- The ring behind the magnets of an outer-rotor motor: it carries them and returns their flux from pole to pole.
- 1,500 a year.
- Datum: axis and the front end of the magnets, z = 0, rearward positive.
- Magnets: 28 arcs, 5.7 wide, 1.5 thick, 10 long, glued inside; their backs lie on 63.6 mm.
- Rotor frame: an aluminium spigot of 63.65 mm, z = 9 to 12, with a shoulder behind it. The yoke is held there. The spigot's first millimetre, z = 9 to 10, is notched for the magnets' ends; the teeth between them space the magnets and take their torque.
- Housing: fixed bore of 66.8 mm, and a fixed ledge at z = -1.
- Motion and load: 3,340 rpm, 1.4 N m peak.
- Temperature: -20 to 100 °C; damp air possible.

Flux needs iron, so the yoke is mild steel, turned from tube. Bore and outside are cut in one chucking, because any runout between them thins the wall on one side and unbalances the rotor. Zinc, 5 µm thick, keeps rust off.

The bore is 63.6 mm and the outside 66 mm. That leaves a 1.2 mm wall and 0.4 mm of running gap to the housing. Half of each magnet's 5.7 mm width sends its flux one way round, so it is squeezed 2.85 / 1.2 = 2.4 times. The wall works near saturation, and the housing leaves little room for more.

The yoke is 12.4 mm long: 3 mm on the spigot, and 0.4 mm beyond the magnets' front end.

It is pressed on with 0.05 mm of interference. From 20 to -20 °C the aluminium shrinks about 0.03 mm more than the steel, so 0.02 mm is left at nominal sizes. Small chamfers at each end start the press.

The model, in build123d:

```python
"""Rotor yoke, drawn from its own front end: z = 0 here is z = -0.4 from the magnets' front end."""

from build123d import *

EDGE = 0.2
STATOR_D = 60
AIR_GAP = 0.3
MAGNET_T = 1.5
YOKE_D = 66
YOKE_L = 12.4
YOKE_BORE = STATOR_D + 2 * (AIR_GAP + MAGNET_T)


def corners(profile):
    """The (radius, height) corners of a turned profile given as (diameter, height) or (diameter, height, chamfer)."""
    plain = [Vector(p[0] / 2, p[1]) for p in profile]
    points = []
    for i, p in enumerate(profile):
        if len(p) == 2:
            points.append(plain[i])
        else:
            points += [plain[i] + (plain[k % len(plain)] - plain[i]).normalized() * p[2] for k in (i - 1, i + 1)]
    return [(p.X, p.Y) for p in points]


def half_section(profile, base=0):
    with BuildSketch(Plane.XZ) as sketch:
        Polygon(*[(r, z - base) for r, z in corners(profile)], align=None)
    return sketch.sketch


def sleeve(bore, outside, length, chamfer=EDGE):
    return [(outside, 0, chamfer), (outside, length, chamfer), (bore, length, chamfer), (bore, 0, chamfer)]


YOKE = sleeve(YOKE_BORE, YOKE_D, YOKE_L)

with BuildPart() as yoke:
    revolve(half_section(YOKE), Axis.Z)

result = yoke.part
```
